- Joins a stepper motor to the end of a linear slide, in line with its ball screw. The screw's thrust is taken elsewhere.
- Datum: the motor's axis and mounting face; z away from the slide's base.
- Motor: NEMA 23, 56.4 mm square, 0.7 kg, 1.1 N m peak. Pilot 38.1 mm across and 1.6 high; four M4 screws on a 47.14 mm square; shaft 6.35 mm.
- A coupling 20 mm across begins 12.5 mm from the motor's face.
- The base's end is 40 mm wide, from z -48 to -32. It has M4 threads at y ±8, z -40, and 3 mm dowels standing 4 mm proud at y ±16, z -36.
- The plate should come off with the motor still on it.
- Needed: 240 a year, two per machine.

The coupling forgives little misalignment, so the plate must place the motor from the base's dowels. I mill it from 6061 and anodise it black. The pilot seat and the dowel holes lie on opposite faces, so the second set-up must be aligned on the bore from the first.

It is 57 mm wide and 76.5 mm high, just covering the motor and reaching down to the base's underside. At 8 mm thick it stays 4.5 mm clear of the coupling.

The pilot sits in a recess 38.15 mm across and 2 mm deep, with a 15 mm hole for the shaft. The four motor holes are threaded M4, so no nuts are needed behind.

The base screws lie at z -40, below the motor's edge at -28.2. Their counterbores stay open to a key with the motor in place.

The motor's 1.1 N m reacts on dowels 32 mm apart, with 34 N on each.

CAD program (OpenSCAD, mm):

```openscad
/* Motor plate. */

$fn = 96;

MOTOR_PITCH = 47.14;
MOTOR_PILOT = 38.1;
MOTOR_HOLES = [for (x = [-1, 1], y = [-1, 1]) [x * MOTOR_PITCH / 2, y * MOTOR_PITCH / 2]];
SLIDE_BOTTOM = -48;
PLATE_T = 8;
MOTOR_PLATE_W = 57;
END_SCREW_Y = 8;
END_SCREW_Z = -40;
END_SCREWS = [for (k = [-1, 1]) [k * END_SCREW_Y, END_SCREW_Z]];
END_DOWELS = [for (y = [-16, 16]) [y, -36]];
END_DOWEL_DEEP = 4;
CLEARANCE = 4.5;  // M4
COUNTERBORE = 8;
SINK = 4.4;  // heads just under the face
SLIP = 0.02;
LEAD_IN = 0.4;
eps = 0.01;

// Holes go up from z = 0, at places in the plate's end view.
module drilled(places, d, depth) {
    for (p = places)
        translate([p[0], p[1], -eps])
            cylinder(d = d, h = depth + eps);
}

// Blind dowel holes, drilled a little deeper.
module reamed(places, d, depth) {
    drilled(places, d, depth);
    drilled(places, round(d) - 0.2, depth + 1);
}

module counterbored(places, depth, sink) {
    drilled(places, CLEARANCE, depth);
    drilled(places, COUNTERBORE, sink);
}

// A bore that fits, with its lead-in.
module seat(places, d, depth) {
    drilled(places, d, depth);
    for (p = places)
        translate([p[0], p[1], -eps])
            cylinder(r1 = d / 2 + LEAD_IN + eps, r2 = d / 2 - LEAD_IN, h = 2 * LEAD_IN + eps);
}

// The end view of a slide's plate.
module plate_outline(y, z, radius = 1) {
    offset(r = radius)
        offset(delta = -radius)
            translate([y[0], z[0]])
                square([y[1] - y[0], z[1] - z[0]]);
}

// Where a plate sits on the two dowels in a base's end.
module dowelled(places) {
    reamed(places, 3 + SLIP, END_DOWEL_DEEP + 0.5);
}

module motor_plate() {
    through = PLATE_T + eps;
    rotate([90, 0, 90])
        difference() {
            linear_extrude(PLATE_T)
                plate_outline([-MOTOR_PLATE_W / 2, MOTOR_PLATE_W / 2], [SLIDE_BOTTOM, MOTOR_PLATE_W / 2], 1.5);
            seat([[0, 0]], MOTOR_PILOT + 0.05, 2);  // NEMA 23 pilot
            drilled([[0, 0]], 15, through);
            drilled(MOTOR_HOLES, 4, through);
            counterbored(END_SCREWS, through, SINK);
            translate([0, 0, PLATE_T])
                mirror([0, 0, 1])
                    dowelled(END_DOWELS);
        }
}

motor_plate();
```
